If a winding's insulation fails, this piece carries the fault current from a motor's frame to the earth contact of its cable plug. Datum: the earth screw's axis on the frame's outer face, z up.

- Screw M3, with a spring washer 6.2 mm across, on bare aluminium.
- Plug's contact at x = 6.3, y = -12, open downward; it grips a blade 0.6 mm thick in y and up to 1.8 mm wide.
- The phase pins end at z = 6.7. Earth must connect at least 1 mm before them, yet stay under the connector's rim at z = 8.5.
- The connector's floor is moulded round the piece, from y = -6.8 onward, between z = 1.2 and 3.2; a gasket lies below it.
- Section nowhere less than a phase pin's 0.79 mm².
- No joint that could work loose on the way.
- Outside the seal: splashed with coolant, up to 90 °C.
- 100,000 a year.

"No joint that could work loose" means one strip from screw to plug. I blank it from 0.6 mm brass, the thickness that the plug grips, and bend it on a multi-slide. Tin protects it on the wet aluminium.

The eye is 6.5 mm across with a 3.2 mm hole, so the whole spring washer bears on it. An arm 3 mm wide leads across to x = 6.3. From there the strip is 1.5 mm wide, or 0.9 mm², more than a phase pin.

It climbs at 45° between y = -3.7 and -5.6, before the connector begins. It then runs level through the middle of the floor, with 0.7 mm of plastic above and below, clear of the gasket. At y = -12 it turns straight up.

The blade ends at z = 8.2. That is 1.5 mm above the phase pins and still under the rim. Over the last 0.3 mm it tapers by 0.15 mm a side, to a tip 1.2 mm wide and 0.3 mm thick. The narrow sides are blanked so, and the wide faces are coined. The contact grips the wide faces, and its springs stand closer than 0.6 mm until the blade spreads them; a tip of full thickness, with square edges, would butt against them. The full section ends at z = 7.9, still 1.2 mm above the phase pins, so the contact grips below the taper before the phases connect. The inner bend radius equals the thickness.

The model, in CadQuery:

```python
"""Earth tag."""

import math
import cadquery as cq

LEAD_IN = 0.3
POWER_PITCH = 3.8
EARTH_X = -1.5 * POWER_PITCH  # the last of four pins: U, V, W, earth
GASKET_FITTED = 1.2
BASE_H = 3.2
PIN_TIP = 3.5
EARTH_LEAD = 1.5  # its blade makes first and breaks last
EARTH_AT = (-12, 12)  # the screw, beside and in front of the power receptacle's middle
EARTH_HOLE = 3.2
TAG_T, TAG_W, TAG_D, TAG_ARM, TAG_FOOT, TAG_BEND = 0.6, 1.5, 6.5, 3, 3.7, 0.6

STRIP_X = EARTH_X - EARTH_AT[0]


def tag_foot():
    """The eye, and an arm across to the strip."""
    arm = (
        cq.Workplane("XY")
        .box(STRIP_X + TAG_W / 2, TAG_ARM, TAG_T, centered=(False, True, False))
        .edges("|Z and >X and >Y")
        .fillet(TAG_W)
    )
    hole = cq.Workplane("XY").circle(EARTH_HOLE / 2).extrude(TAG_T)
    return cq.Workplane("XY").circle(TAG_D / 2).extrude(TAG_T).union(arm).cut(hole)


def tag_strip():
    """From the foot: up a step, through the middle of the receptacle's floor, and up into the shroud."""
    rise, back = (GASKET_FITTED + BASE_H - TAG_T) / 2, -EARTH_AT[1]
    top = BASE_H + PIN_TIP + EARTH_LEAD
    half = TAG_T / 2
    miter = half * math.tan(math.radians(22.5))  # shift of the corners at the 45 degree bends
    inner, outer = TAG_BEND, TAG_BEND + TAG_T

    # (y, z) of the corners on either side of the strip, and their bend radii
    under = [
        (-TAG_FOOT - miter, 0, outer),
        (-TAG_FOOT - rise - miter, rise, inner),
        (back - half, rise, outer),
    ]
    over = [
        (back + half, rise + TAG_T, inner),
        (-TAG_FOOT - rise + miter, rise + TAG_T, outer),
        (-TAG_FOOT + miter, TAG_T, inner),
    ]
    outline = (
        [(0, 0)]
        + [(y, z) for y, z, _ in under]
        + [(back - half, top - LEAD_IN), (back + half, top - LEAD_IN)]
        + [(y, z) for y, z, _ in over]
        + [(0, TAG_T)]
    )
    strip = (
        cq.Workplane("YZ")
        .workplane(offset=STRIP_X)
        .polyline(outline)
        .close()
        .extrude(TAG_W / 2, both=True)
    )
    for y, z, radius in under + over:
        strip = strip.edges(cq.selectors.NearestToPointSelector((STRIP_X, y, z))).fillet(radius)

    # a slim taper, which spreads the plug's contact
    tip = (
        cq.Workplane("XY", origin=(STRIP_X, back, top - LEAD_IN))
        .rect(TAG_W, TAG_T)
        .extrude(LEAD_IN, taper=math.degrees(math.atan2(TAG_T / 4, LEAD_IN)))
    )
    return strip.union(tip)


def make_earth_tag():
    """Origin under its eye, which lies on bare metal."""
    return tag_foot().union(tag_strip())


result = make_earth_tag()
```
